We need a middle gear of a toy robot's three-stage drive, 50,000 a year. It turns on a fixed 2 mm steel pin, greased, at up to 450 rpm, and passes on 19 mN m at stall.

Distances run outward from the box's mid-plane.
- Driver: nylon, 10 teeth, module 0.5, shifted +0.3, axis 9.5 mm away, teeth from 15.5 to 18.3. Its own larger wheel, tip radius 7.35, lies from 13.8 to 15.5.
- Driven: nylon, 36 teeth, module 0.5, shifted −0.3, axis 11.5 mm away, teeth from 18.6 to 22.
- The motor's shaft ends at 15.7, with its axis 7.15 mm from ours, and floats a little.
- End faces of the room: 12.85 and 23.3. Half-round cradles of 4.3 mm, at 12.85 to 13.5 and 22.4 to 23.3, hold the gear until its pin is pushed in.

The centre distances settle the teeth: 9.5 mm with a 10-tooth driver needs 28, and 11.5 mm with 36 needs 10. So it is one compound gear, moulded in acetal to run against nylon on both sides.

The wheel is 1.6 mm wide, from 16.5 to 18.1. That leaves 0.8 to the end of the motor's shaft, which it passes over, and 0.5 to the driven gear. The pinion runs on to 22. Its teeth are shifted out by 0.3 of the module to thicken their roots, and the wheel's in by the same, so the centres stay standard. At stall the pinion's tooth carries 19 / 2.5 = 7.6 N over 3.4 mm of face.

The hubs are 3.9 mm: 0.2 clear of the driver's large wheel and 0.2 clear of the cradles once the pin is in. The bore is 2.2. The gear is 9.75 long in 10.45 of room, so a gate stub of 0.5 on its end still leaves 0.2 of play.

The model, in CadQuery:

```python
"""Second gear. ."""

import math
import cadquery as cq

DRAFT = 0.6
MODULE, SHIFT, BACKLASH = 0.5, 0.3, 0.08
PINION_TEETH = 10
WHEEL_TEETH = 28
GEAR_BORE = 2.2
GEAR_HUB = 3.9
GEAR_FROM, GEAR_TO = 12.95, 22.7  # a compound gear is gated on its outer end
SECOND_WHEEL = (16.5, 18.1)
OUTPUT_WHEEL = (18.6, 22)


def teeth(z, count, module, shift=0.0, addendum=1.0):
    """The outline of a spur gear with 20 degree involute teeth, one of them on +x."""
    pressure, pitch = math.radians(20), module * count / 2
    base, tip = pitch * math.cos(pressure), pitch + module * (addendum + shift)
    root = pitch - module * (1.25 - shift)
    half = (module * (math.pi / 2 + 2 * shift * math.tan(pressure)) - BACKLASH / 2) / (2 * pitch)

    def flank(radius, tooth, side):
        roll = math.acos(min(base / radius, 1))
        angle = 2 * math.pi * tooth / count + side * (half + math.tan(pressure) - pressure - math.tan(roll) + roll)
        return radius * math.cos(angle), radius * math.sin(angle)

    middle = (base + tip) / 2
    outline = cq.Workplane("XY", origin=(0, 0, z)).moveTo(*flank(base, 0, -1))
    for k in range(count):
        outline = (
            outline.threePointArc(flank(middle, k, -1), flank(tip, k, -1))
            .lineTo(*flank(tip, k, 1))
            .threePointArc(flank(middle, k, 1), flank(base, k, 1))
            .lineTo(*flank(root, k, 1))
            .lineTo(*flank(root, k + 1, -1))
        )
        if k < count - 1:
            outline = outline.lineTo(*flank(base, k + 1, -1))
    return outline.close()


wheel = SECOND_WHEEL
pinion_end = OUTPUT_WHEEL[1]

wheel_gear = teeth(wheel[0], WHEEL_TEETH, MODULE, -SHIFT).extrude(wheel[1] - wheel[0])
pinion = teeth(wheel[1], PINION_TEETH, MODULE, SHIFT, addendum=0.8).extrude(pinion_end - wheel[1])

# The hub narrows by the mould's draft towards both ends
hub_radius = GEAR_HUB / 2
slope = math.tan(math.radians(DRAFT))
hub = (
    cq.Workplane("XZ")
    .polyline([
        (0, GEAR_FROM),
        (hub_radius - (wheel[0] - GEAR_FROM) * slope, GEAR_FROM),
        (hub_radius, wheel[0]),
        (hub_radius, pinion_end),
        (hub_radius - (GEAR_TO - pinion_end) * slope, GEAR_TO),
        (0, GEAR_TO),
    ])
    .close()
    .revolve(360, (0, 0), (0, 1))
)

result = (
    wheel_gear.union(pinion)
    .union(hub)
    .faces(">Z")
    .workplane(origin=(0, 0, GEAR_TO))
    .hole(GEAR_BORE)
)
```
